A toy truck's cab needs a dark windscreen on the right half of its green front, and since the truck splits open along its centre plane, nothing may bridge that seam. Measured from a point on the roof at the seam (x forward, z up), the cab's profile runs level to (7.3, 0), rounded at 15 mm, down to a brow at (15.3, -10.5), rounded at 2.4 mm, and back under it toward (10.5, -19.5); outward it sweeps back by 3° and falls by 1°, as far as a side facet 16.8 mm from the seam. A visor ends about 0.2 mm behind the datum and a raised belt meets the face at z -17.8; the piece sees only fingers and sunlight, and 200,000 are needed a year.

The dark area has to wrap round the brow, where the radius is only 2.4 mm. A flat sticker would keep trying to straighten there and lift at its edges, so I form the piece to shape first. It is black self-adhesive PET film, 0.3 mm thick, thermoformed and then trimmed.

I lay the profile on its chord, which is 20.8 mm long and runs from the roof just ahead of the visor to a point under the brow, just above the belt. Seen from that chord, the two flanks rise at about 56° and 62°. Neither is undercut, so the film lifts straight off a one-piece form even though it reaches under the brow.

The inner edge stops 0.15 mm from the seam, so it can't catch when the truck shuts. The outer edge stops at 16.6 mm, 0.2 mm short of the facet, so that it doesn't overhang the corner and peel.

The upper edge needs room too. If it were cut along the chord, like the lower one, the film's outer face would reach 0.3 / tan 56° = 0.2 mm behind the datum at the seam and touch the visor; a film trimmed slightly long would ride up there and lift. So I cut this edge square to the roof, 0.3 mm ahead of the datum, which leaves 0.3 + 0.2 = 0.5 mm to the visor.

CAD program (CadQuery, mm):

```python
"""Right windscreen.

The cab's sizes are in the truck's coordinates, where the datum on the roof is x 98.7, z 42.
The finished piece has its origin at that datum but lies on its chord: x runs down along the chord, z out from the cab.
"""

import math
import cadquery as cq

DRAFT = 1.0
CAB_START = 86.5
CAB_ROOF, SCREEN_TOP, BROW, SCREEN_FOOT = 42.0, 106.0, (114.0, 31.5), (109.2, 22.5)
SCREEN_R, BROW_R, SCREEN_DEPTH, SCREEN_SWEEP = 15.0, 2.4, 16.8, 3.0
FILM = 0.3
FILM_TRIM = 0.3  # the upper edge lies this far ahead of the datum, clear of the visor
SCREEN_FILM_START, SCREEN_FILM_END, SCREEN_FILM_DEPTH = (98.7, CAB_ROOF), (110.4, 24.8), (0.15, 16.6)  # on the roof, under the brow
SCREEN_SLOPE = math.degrees(math.atan2(SCREEN_FILM_START[1] - SCREEN_FILM_END[1], SCREEN_FILM_END[0] - SCREEN_FILM_START[0]))
ROOM = 100.0  # larger than the whole cab profile


def lean(height, angle=DRAFT):
    return abs(height) * math.tan(math.radians(angle))


def side(corners, depth=0.0, inset=0.0):
    """A wire of (x, z) at that depth through the counterclockwise corners, with their radii, moved inward by inset.

    The first corner is sharp.
    """
    spots = [cq.Vector(c[0], c[1]) for c in corners]
    wire = cq.Workplane("XZ", origin=(0, -depth, 0))
    for k, corner in enumerate(corners):
        before = (spots[k] - spots[k - 1]).normalized()
        after = (spots[(k + 1) % len(spots)] - spots[k]).normalized()
        turn = math.atan2(before.cross(after).z, before.dot(after))
        inward = cq.Vector(0, 0, 1).cross(before + after).normalized()
        tip = spots[k] + inward * (inset / math.cos(turn / 2))
        if k == 0:
            wire = wire.moveTo(tip.x, tip.y)
        elif len(corner) == 2:
            wire = wire.lineTo(tip.x, tip.y)
        else:
            radius = max(corner[2] - math.copysign(1, turn) * inset, 0.15)
            run, rise = radius * math.tan(abs(turn) / 2), math.copysign(radius / math.cos(turn / 2) - radius, turn)
            start, middle, end = tip - before * run, tip + inward * rise, tip + after * run
            wire = wire.lineTo(start.x, start.y).threePointArc((middle.x, middle.y), (end.x, end.y))
    return wire.close().val()


def cab_side(depth):
    """The cab's profile, which is swept back and down as it runs outward."""
    back, down = math.copysign(lean(depth, SCREEN_SWEEP), depth), math.copysign(lean(depth), depth)
    front = [SCREEN_FOOT, (*BROW, BROW_R), (SCREEN_TOP, CAB_ROOF, SCREEN_R)]
    return [(CAB_START + down, 18 + down), (SCREEN_FOOT[0] - back, 18 + down), *[(x - back, z - down, *r) for x, z, *r in front], (CAB_START + down, CAB_ROOF - down)]


def screen_side(depth):
    """The cab's profile as (along, over) the windscreen's chord."""
    c, s = math.cos(math.radians(SCREEN_SLOPE)), math.sin(math.radians(SCREEN_SLOPE))
    moved = [(x - SCREEN_FILM_START[0], z - SCREEN_FILM_START[1], *radius) for x, z, *radius in cab_side(depth)]
    return [(x * c - z * s, x * s + z * c, *radius) for x, z, *radius in moved]


film = cq.Solid.makeLoft([side(screen_side(depth), depth, -FILM) for depth in SCREEN_FILM_DEPTH], True)
cab = cq.Solid.makeLoft([side(screen_side(depth), depth) for depth in (-1, SCREEN_DEPTH + 1)], True)

above_chord = cq.Workplane("XY").box(ROOM, ROOM, ROOM, centered=(True, True, False))

# The upper edge is cut square to the roof, which rises from the chord in this direction
roof = cq.Vector(math.cos(math.radians(SCREEN_SLOPE)), 0, math.sin(math.radians(SCREEN_SLOPE)))
ahead = cq.Workplane(cq.Plane(roof * FILM_TRIM, cq.Vector(0, 1, 0), roof)).box(ROOM, ROOM, ROOM, centered=(True, True, False))

result = (
    cq.Workplane(obj=film)
    .cut(cq.Workplane(obj=cab))
    .intersect(above_chord)
    .intersect(ahead)
)
```
